The stem carries the lever's torque to the ball of a vacuum valve, 2,000 a year. Heights are from the ball's centre.

- Ball: slot 10 mm wide, floor at 27, surface radius 34. It must float on the stem.
- Bushes: 22.1 mm bores at 38 to 42.9 and 64.1 to 69. The lower one's flange faces down at 37.
- Seals: an 18 x 2.5 O-ring at 45.8 in a 22.4 mm housing bore, squeezed 24%; packing from 48 to 54 on a 22 mm shaft.
- Stop plate at 70 to 75 and lever at 80 to 85, both with 17.1 mm square holes. Between them a spacer with a 21.8 mm round bore slips over the square. Actuators also use the 17 mm square.
- A 1 mm washer, then an M18 x 1 nut from 86 to 92, at 35 N m.

Break-away takes 25 N m. Abuse puts 44 N m between lever and stop plate. Inner pressure must never blow the stem out; it may be fitted from inside. Show the ball's T passage on the visible end.

Everything but the tongue, the square and the end marks is round, so the stem is turned from 316 bar and those are milled.

A 27 mm collar, 2.5 mm thick, sits inside the body below the lower bush with 0.1 mm of play. It cannot follow the 22 mm shaft outwards. Below it the tongue is 9.7 mm wide, loose in the slot, and ends at 28, 1 mm off the slot's floor.

The O-ring groove has an 18.6 mm floor: 1.9 mm of room for a 2.5 mm cord. At break-away its torsion is 16 x 25,000 / (π x 18.6³) = 20 MPa.

The 17 mm square is plain from 70 to 84.5, so the lever bears on 4.5 mm of unthreaded flat. At 44 N m the edge pressure is about 165 MPa, under the 205 yield. A 16.5 mm undercut separates it from the thread. The stop plate rests on the shoulder at 70.

Grooves 1 mm wide on the top repeat the T.

CAD program (FreeCAD, mm):

```python
"""Stem."""

import FreeCAD as App
import Part
from FreeCAD import Vector

ORING_ROOM = 1.9
SLOT_W = 10
PLAY = 0.1
SPOT = 38
STEM_D, STEM_BORE, STEM_TOP, STEM_CHAMFER = 22, 22.4, 92, 0.8  # it runs in two bushes, clear of the steel bores
STEM_AF = 17
SQUARE_D = 21.6
SQUARE_TOP = 84.5
NUT_D = 18
UNDERCUT_D = 16.5
UNDERCUT_W = 1.5
UNDERCUT_TOP = SQUARE_TOP + UNDERCUT_W
MARK_W, MARK_DEPTH = 1, 0.4  # grooves that repeat the ball's passage
THRUST_T = 1
COLLAR_D, COLLAR_T = 27, 2.5
COLLAR_TOP = SPOT - THRUST_T - PLAY
TONGUE_W, STEM_FOOT = SLOT_W - 3 * PLAY, 28  # the ball floats on the tongue
ORING_Z = 45.8
GROOVE_W = 3.4
GROOVE_D = STEM_BORE - 2 * ORING_ROOM
STOP_Z = 70


def half_section(points):
    """The outline of a round piece, from (diameter, place) pairs."""
    return [Vector(d / 2, 0, z) for d, z in points]


outline = half_section([
    (0, STEM_FOOT), (COLLAR_D, STEM_FOOT), (COLLAR_D, COLLAR_TOP), (STEM_D, COLLAR_TOP),
    (STEM_D, ORING_Z - GROOVE_W / 2), (GROOVE_D, ORING_Z - GROOVE_W / 2),
    (GROOVE_D, ORING_Z + GROOVE_W / 2), (STEM_D, ORING_Z + GROOVE_W / 2),
    (STEM_D, STOP_Z - STEM_CHAMFER), (SQUARE_D, STOP_Z),
    (SQUARE_D, SQUARE_TOP), (UNDERCUT_D, SQUARE_TOP), (UNDERCUT_D, UNDERCUT_TOP), (NUT_D, UNDERCUT_TOP),
    (NUT_D, STEM_TOP - STEM_CHAMFER), (NUT_D - 2 * STEM_CHAMFER, STEM_TOP), (0, STEM_TOP)])
profile = Part.Face(Part.makePolygon(outline + [outline[0]]))
stem = profile.revolve(Vector(0, 0, 0), Vector(0, 0, 1), 360)

# drive square
flat = Part.makeBox(STEM_D, STEM_D, STEM_TOP - STOP_Z, Vector(STEM_AF / 2, -STEM_D / 2, STOP_Z))
for angle in (0, 90, 180, 270):
    stem = stem.cut(flat.rotated(Vector(0, 0, 0), Vector(0, 0, 1), angle))

# tongue
for y in (TONGUE_W / 2, -TONGUE_W / 2 - COLLAR_D):
    stem = stem.cut(Part.makeBox(COLLAR_D, COLLAR_D, COLLAR_TOP - COLLAR_T - STEM_FOOT,
                                 Vector(-COLLAR_D / 2, y, STEM_FOOT)))

# marks
mark_z = STEM_TOP - MARK_DEPTH
stem = stem.cut(Part.makeBox(MARK_W, STEM_D, MARK_DEPTH, Vector(-MARK_W / 2, -STEM_D / 2, mark_z)))
stem = stem.cut(Part.makeBox(STEM_D / 2, MARK_W, MARK_DEPTH, Vector(-STEM_D / 2, -MARK_W / 2, mark_z)))

result = stem.removeSplitter()
Part.show(result)
```
